Under a linear motor lies a track in two equal sections, end to end and 480 mm long together; this part carries the magnets of one section and closes their magnetic circuit. It holds 16 magnets of 40 x 12 x 4 mm at a 15 mm pitch along the centreline, all turned by 4 degrees, with about 1.1 T at their faces. The floor below is 74 mm wide and has M4 threads at y ±28 and, from the section's middle, x ±30 and ±90. The motor above pulls it up with 1,400 N and along with 210 N, and a fitter lowers the section by hand, magnets on, beside a motor that attracts it. Production is 600 a year, for clean-room air.

It must conduct flux, so it is mild steel. Half of each magnet's flux runs along the iron: 12 mm x 1.1 T / 2 through the 6.2 mm left under a pocket is about 1.1 T, safely below saturation. That sets the plate at 7 mm.

I mill pockets 0.8 mm deep that fix pitch and angle without a gluing jig. They are 12.4 mm wide, so the glue has 0.2 mm at each side, and 45.4 mm long, so that the cutter's round corners stay clear of the magnets' square ones.

The ends slant by 4 degrees like the magnets, and at 239.2 mm long, two sections leave 0.8 mm between them. Eight M4 screws share the pull, 175 N each. Two M5 threads, one near each long edge and diagonally opposite across the middle, take handles for lowering the section. Nickel plating keeps rust out of the clean room.

CAD program (CadQuery, mm):

```python
"""Back iron."""

from math import radians, tan
import cadquery as cq

CLEAR = {2: 2.4, 3: 3.4, 4: 4.5, 6: 6.6}


def row(count, pitch):
    return [(i - (count - 1) / 2) * pitch for i in range(count)]


POLE = 15
POLES = 16
SKEW = 4  # degrees; spreads each magnet over one period of the slots' cogging
IRON_L, IRON_W, IRON_T = POLE * POLES - 0.8, 70, 7
POCKET_L, POCKET_W, POCKET_R, POCKET_DEPTH = 45.4, 12.4, 3.2, 0.8
IRON_HOLES = [(x, y) for x in row(4, 60) for y in (-28, 28)]
LIFT_HOLES = [(-60, -28), (60, 28)]  # M5, for the handles that lower a section into the base


def track_outline(width):
    """A section's ends slant as its magnets do."""
    return [((i * IRON_L - j * width * tan(radians(SKEW))) / 2, j * width / 2) for i, j in ((-1, -1), (1, -1), (1, 1), (-1, 1))]


pocket = cq.Sketch().rect(POCKET_W, POCKET_L, angle=SKEW).vertices().fillet(POCKET_R)

iron = (
    cq.Workplane("XY")
    .polyline(track_outline(IRON_W))
    .close()
    .extrude(IRON_T)
    .faces(">Z")
    .workplane(origin=(0, 0, 0))
    .rarray(POLE, 1, POLES, 1)
    .placeSketch(pocket)
    .cutBlind(-POCKET_DEPTH)
    .faces(">Z")
    .workplane(origin=(0, 0, 0))
    .pushPoints(IRON_HOLES)
    .hole(CLEAR[4])
    .faces(">Z")
    .workplane(origin=(0, 0, 0))
    .pushPoints(LIFT_HOLES)
    .hole(5)
)

result = iron
```
